This pad joins a pool cleaner's body to the soft disc it rides on, and leads water into the body. Datum: floor level on the disc's axis, x forward, z up.

- Disc: 104 mm hole, 2.6 mm thick, underside at z 6.2 at the hole, rising to 7.1 at 64 mm from the axis and 9.2 at 86 mm. It turns freely and is fitted by hand.
- Body flange: underside z 24, 4.2 mm thick, 3.6 at the sides. Corners (−64.3, ±22.8), (−26.9, ±58.3), (21.3, ±58.3), (46.2, ±43.9), (65.3, ±21), rounded 3.3. Ahead of x 57 only a 28 mm wide tab remains.
- The body rises from the flange within x −58 to 43, 72 mm wide; thin side fins reach 90 mm across by z 31.
- Finger grips hang down to z 18, within 30 mm of the axis.
- Stay within 85 mm of the axis.
- Pass 6 m³/h while standing on the floor.
- The owner removes it by hand.
- Chlorinated water, sun. 40,000 a year.

Both joints are made by stretching, so the pad is moulded in TPU.

The disc runs on a 102 mm neck, 1 mm clear a side. A ramped sole of 116 mm holds it from below, 6 mm past the edge of its hole; the hole stretches by 12% to pass. Legs and ribs end at z 10.2 and stop the disc from above. That leaves a 4.1 mm groove for 2.6 mm of disc. The disc rises outward, and passes under the far corners of the legs with 0.5 mm to spare. Two slides form this groove.

The flange lies in a channel 4.3 mm high. A soft lip reaches 4.8 mm over its edge, and peels back for removal.

Seven slots through the sole, one of them 44 mm wide at the rear, total 730 mm². At 1.67 l/s the water enters at 2.3 m/s. The slots are 4.2 mm high, which holds back thicker pebbles. The mouth inside is 97 mm across, well clear of the finger grips.

CAD program (CadQuery, mm):

```python
"""Foot pad."""

import math
import cadquery as cq

DRAFT = math.tan(math.radians(0.6))
HUB_Z = 6.2
RIM = [(-67, 24), (-28, 61), (22, 61), (48, 46), (68, 22)]
RIM_Z, FOOT_H, RIM_WALL, LIP_W, RIM_EDGE, RIM_CORNER = 21.4, 30.8, 2.6, 7.5, 3, 6
FLANGE_Z, FLANGE_T = 24, 4.2
NECK_R, MOUTH_R = 51, 48.7
SOLE_R, SOLE_Z = 58, HUB_Z - 0.1
SOLE_SLOTS, SOLE_SLOT_W, SOLE_SLOT_H, REAR_SLOT_W = [22.5, 67.5, 112.5], 22, 4.2, 44
LEG_X, LEG_W, LEG_Z = 2, 19, 10.2
STOP_RIB_T, STOP_RIB_R = 2.4, 57


def polar(r, degrees):
    return r * math.cos(math.radians(degrees)), r * math.sin(math.radians(degrees))


def turned(points):
    """A solid of revolution about z through (radius, z) points."""
    return cq.Workplane("XZ").polyline(points).close().revolve(360, (0, 0, 0), (0, 1, 0))


def rim_face(inset):
    """The faceted outline of the foot, drawn in by inset."""
    ring = cq.Wire.makePolygon([cq.Vector(x, y, 0) for x, y in [(x, -y) for x, y in RIM] + RIM[::-1]], close=True)
    if inset:
        ring = ring.offset2D(-inset, "intersection")[0]
    return cq.Sketch().face(ring).vertices().fillet(max(RIM_CORNER - inset, 2)).reset()


def make_foot():
    lip_z = FLANGE_Z + FLANGE_T + 0.1
    foot = (
        cq.Workplane("XY", origin=(0, 0, RIM_Z))
        .placeSketch(rim_face(0))
        .extrude(FOOT_H - RIM_Z, taper=1)
        .faces(">Z")
        .edges()
        .fillet(RIM_EDGE)
    )
    reach = RIM[-1][0] + 5
    below = (
        cq.Workplane("XZ")
        .polyline([(-reach, RIM_Z + reach * DRAFT), (0, RIM_Z), (reach, RIM_Z + reach * DRAFT), (reach, 0), (-reach, 0)])
        .close()
        .extrude(reach, both=True)
    )
    foot = foot.cut(below)

    # neck and ramped sole, between which the disc runs
    foot = foot.union(turned([(MOUTH_R, 0), (NECK_R + 2, 0), (SOLE_R, SOLE_Z - 2.4), (SOLE_R, SOLE_Z - 0.8), (NECK_R, SOLE_Z),
                              (NECK_R, FLANGE_Z - 1), (MOUTH_R - 1, FLANGE_Z - 1)]))

    # legs and ribs that stop the disc from above
    side = RIM[1][1] - 0.15
    leg = (
        cq.Workplane("XY", origin=(0, 0, LEG_Z))
        .polyline([(LEG_X, NECK_R - 1), (LEG_X + STOP_RIB_T, NECK_R - 1), (LEG_X + STOP_RIB_T, side - RIM_WALL),
                   (LEG_X + LEG_W, side - RIM_WALL + 0.3), (LEG_X + LEG_W, side - 0.3), (LEG_X, side)])
        .close()
        .extrude(RIM_Z + 1 - LEG_Z)
    )
    rib = cq.Workplane("XY", origin=(0, 0, LEG_Z)).box(2 * STOP_RIB_R, STOP_RIB_T, RIM_Z + 1 - LEG_Z, centered=(True, True, False))
    foot = foot.union(leg).union(leg.mirror("XZ")).union(rib)
    foot = foot.cut(turned([(0, -1), (MOUTH_R + 1.8, -1), (MOUTH_R, SOLE_Z), (MOUTH_R - 0.3, FLANGE_Z), (0, FLANGE_Z)]))

    # channel for the flange of the body, under the lip
    channel = cq.Workplane("XY", origin=(0, 0, FLANGE_Z)).placeSketch(rim_face(RIM_WALL)).extrude(lip_z - FLANGE_Z)
    opening = (
        cq.Workplane("XY", origin=(0, 0, lip_z))
        .placeSketch(rim_face(LIP_W), rim_face(LIP_W - 1.2).moved(cq.Location(cq.Vector(0, 0, FOOT_H + 0.5 - lip_z))))
        .loft(ruled=True)
    )
    foot = foot.cut(channel).cut(opening)

    # water slots
    for angle, width in [(a * way, SOLE_SLOT_W) for a in SOLE_SLOTS for way in (1, -1)] + [(180, REAR_SLOT_W)]:
        across = cq.Plane(origin=(*polar(MOUTH_R - 10, angle), 0), xDir=(*polar(1, angle + 90), 0), normal=(*polar(1, angle), 0))
        slot = (
            cq.Workplane(across)
            .polyline([(-width / 2 - 1, -1), (width / 2 + 1, -1), (width / 2 - 1, SOLE_SLOT_H), (1 - width / 2, SOLE_SLOT_H)])
            .close()
            .extrude(30)
        )
        foot = foot.cut(slot)
    return foot


result = make_foot()
```
